Wire is wound straight onto the teeth of a small stator, and something must keep it off the steel. One piece goes in from each end, 1,000 a year in all.

Datum: the end face of the 30.1 mm core, positive outward.

- Twelve slots between parallel teeth 10 mm wide; tooth flanks run from radius 40.5 to 54; 3 mm mouth; 1.4 mm corners.
- Adhesive tape 8 mm wide and 0.13 mm thick lines each slot at mid-length, where the two pieces approach each other.
- Coils: 32 turns of 1.0 mm wire, lying between radius 42 and 52.5 and up to 6.5 mm thick over the core's ends.
- The 76 mm bore stays free for the rotor.
- Tie bolts, 5 mm thick, pass at radius 62.
- A metal plate lies at 12.1 between radius 39 and 57, and at 10 elsewhere; at one slot a steel tab reaches out to radius 44 at 9.5.
- 200 V supply, coils up to 130 C, flame-retardant.

The piece has to line twelve slots and guide the wire at once, which suits a moulding in glass-filled, flame-retardant PA6.

Each slot liner is 14.6 mm long, so two pieces leave a 0.9 mm joint at mid-core, backed by the tape. The liner wall is 0.85 mm, with 0.1 mm of play to the steel. A 0.6 degree draft releases the mould and also eases the liners into the slots.

A 1.2 mm end plate covers the core's face. Two flanges 9 mm high, at 77.2 and 111 mm bore, stop the coils from spilling toward the rotor or the bolts. The outer one ends 3.1 mm short of the metal plate, the inner one 1 mm at its inner edge and 0.5 mm short of the tab. The end plate is 115 mm across, 2 mm clear of the bolts.

Edges that the wire bends over have a 1 mm radius, as large as the wire is thick, to spare its enamel.

CAD program (CadQuery, mm):

```python
"""Insulator."""

import math
import cadquery as cq

TEETH, STATOR_BORE = 12, 76
TOOTH_W, TOOTH_SHOE, TOOTH_ROOT = 10, 40.5, 54  # the last two along the tooth, from the axis
SLOT_MOUTH, SLOT_LIP, SLOT_CORNER_R = 3, 39.3, 1.4
LINER_PLAY, LINER_WALL, LINER_L, LINER_MOUTH, DRAFT = 0.1, 0.85, 14.6, 3.4, 0.6
END_PLATE_T, END_PLATE_D, FLANGE_H, FLANGE_WALL = 1.2, 115, 9, 1.2
INNER_FLANGE_D, OUTER_FLANGE_D = 77.2, 111  # their bores
WINDING_EDGE_R = 1  # the edges that the wire is wound over are as round as it is thick


def slot_half(inset=0.0):
    """One flank of a stator slot that lies along x, from its mouth to its bottom, moved inward by inset."""
    half_pitch = math.radians(180 / TEETH)
    c, s = math.cos(half_pitch), math.sin(half_pitch)

    def on_tooth(along, across):
        return (along * c + across * s, along * s - across * c)

    shoe = on_tooth(TOOTH_SHOE + inset * 1.2, TOOTH_W / 2 + inset)
    root = on_tooth(TOOTH_ROOT - inset, TOOTH_W / 2 + inset)
    bottom = (TOOTH_ROOT - inset) / c
    return [(SLOT_LIP + inset, SLOT_MOUTH / 2), shoe, root, (bottom, 0)]


def slot_points(inset=0.0, mouth=None):
    """The whole slot; with mouth (its width) it runs out into the bore."""
    flank = slot_half(inset)
    if mouth:
        flank = [(STATOR_BORE / 2 - 2, mouth / 2), (flank[0][0], mouth / 2), *flank[1:]]
    return [(x, -y) for x, y in flank] + flank[-2::-1]


def beside_tooth(corner):
    """The slot's corners on a tooth's flank, which are rounded."""
    return abs(corner.Center().y) > SLOT_MOUTH


def slot_wire(inset=0.0, mouth=None, z=0):
    slot = cq.Wire.makePolygon([cq.Vector(x, y, z) for x, y in slot_points(inset, mouth)], close=True)
    return slot.fillet2D(SLOT_CORNER_R - inset, [v for v in slot.Vertices() if beside_tooth(v)])


def drafted_slot(inset, top, open_mouth):
    """A slot-shaped prism from z = top down to the liner's end, narrowing by the draft."""
    leans = {z: -z * math.tan(math.radians(DRAFT)) for z in (top, -LINER_L)}
    ends = [slot_wire(inset + lean, LINER_MOUTH - 2 * lean if open_mouth else None, z) for z, lean in leans.items()]
    return cq.Solid.makeLoft(ends, True)


def winding_room():
    return drafted_slot(LINER_PLAY + LINER_WALL, FLANGE_H + 1, True)


def in_every_slot(solid):
    return cq.Workplane("XY").polarArray(0, 0, 360, TEETH).eachpoint(lambda loc: solid.moved(loc))


def flange(bore):
    """A flange with its foot in the end plate, drafted on both sides above it."""
    inner, outer = bore / 2, bore / 2 + FLANGE_WALL
    lean = (FLANGE_H - END_PLATE_T) * math.tan(math.radians(DRAFT))
    return (
        cq.Workplane("XZ")
        .polyline([
            (inner, 0),
            (outer, 0),
            (outer, END_PLATE_T),
            (outer - lean, FLANGE_H),
            (inner + lean, FLANGE_H),
            (inner, END_PLATE_T),
        ])
        .close()
        .revolve(360, (0, 0, 0), (0, 1, 0))
    )


liners, rooms = in_every_slot(drafted_slot(LINER_PLAY, 0, False)), in_every_slot(winding_room())

insulator = (
    cq.Workplane("XY")
    .circle(END_PLATE_D / 2)
    .circle(INNER_FLANGE_D / 2)
    .extrude(END_PLATE_T)
    .cut(rooms)
)
rim = insulator.faces(">Z").val().innerWires()[0]
wound_over = [e for e in rim.Edges() if e.positionAt(0.5).Length > TOOTH_SHOE]
insulator = insulator.newObject(wound_over).fillet(WINDING_EDGE_R)

for bore in (INNER_FLANGE_D, OUTER_FLANGE_D):
    insulator = insulator.union(flange(bore))

result = insulator.union(liners).cut(rooms)
```
